Inside a robot's turntable, the main cable bundle comes up along the swing axis, twisting as the robot turns. Its upper end has to be held still, higher than the casting offers a thread.

Datum: the upper of two M8 threads in a flat casting wall. The line through the threads leans 22° from vertical.
- Second thread: 40 mm lower on that line. Both are 13 mm deep.
- The wall ends about 20 mm above the datum. Past its edge there is free space for the clamp's nut.
- Cable clamp: one M8 stud with a nut, 95 mm above the datum on the same line. The bundle's axis is 58 mm off the wall.
- The fitter turns the clamp to suit the cable before tightening it.
- Loads at the clamp: up to 50 N of weight and jolts along the wall, and 2 N m of twist from the cable.
- Damp with salt dust, 0 to 55 °C.
- One per robot, 400 a year.

All three holes lie on one line, two against a flat wall and the clamp's past its edge, where the nut has room behind the strip. So the simplest answer is a straight strip. I cut it by laser from 4.76 mm S235 and powder coat it.

It is 32 mm wide and 163 mm long, which leaves 14 mm beyond the end holes. The corners have a radius of 8 mm. The laser leaves the edges sharp, so they must be broken by 0.5 mm before coating, or they could chafe a cable. Every hole is 9 mm. The clamp gets a single round hole, so its stud can be turned freely until the nut is tight.

The load sits 58 mm off the wall, 56 mm from the strip's middle, and 50 N there bends the strip with 2.8 N m. At the upper screw hole 23 mm of width is left, with a section modulus of 87 mm³, so the stress is about 32 MPa. The cable's 2 N m adds about 12 MPa of shear. A jolt across the strip twists it with the 2.8 N m instead: with the cable's 2 N m that makes about 28 MPa of shear, and the 95 mm up to the clamp add 6 MPa of bending. Either way the strip stays far below the 235 MPa at which S235 yields.

An M8 × 16 screw reaches 11 mm into the wall through this thickness.

The part in CadQuery (millimetres):

```python
"""Trunk riser. Is screwed to the casting's wall, and holds the upper clamp of the main cable bundle.

The origin is the centre of the upper screw's hole, on the face that takes the clamp; z = PLATE lies on the wall.
y runs up the line of the holes.
"""

import cadquery as cq

CLEAR = {3: 3.4, 4: 4.5, 5: 5.5, 6: 6.6, 8: 9, 10: 11, 12: 13.5, 16: 17.5, 24: 26}
PLATE = 4.76
RISER_SCREWS = ((0, 0), (0, -40))
RISER_REACH = 95
RISER_WIDTH = 32
BRACKET_END = 14

y0, y1 = RISER_SCREWS[-1][1] - BRACKET_END, RISER_REACH + BRACKET_END

riser = (
    cq.Workplane("XY")
    .center(0, (y0 + y1) / 2)
    .rect(RISER_WIDTH, y1 - y0)
    .extrude(PLATE)
    .edges("|Z")
    .fillet(8)
)
holes = (
    cq.Workplane("XY")
    .pushPoints([*RISER_SCREWS, (0, RISER_REACH)])
    .circle(CLEAR[8] / 2)
    .extrude(PLATE)
)

result = riser.cut(holes)
```
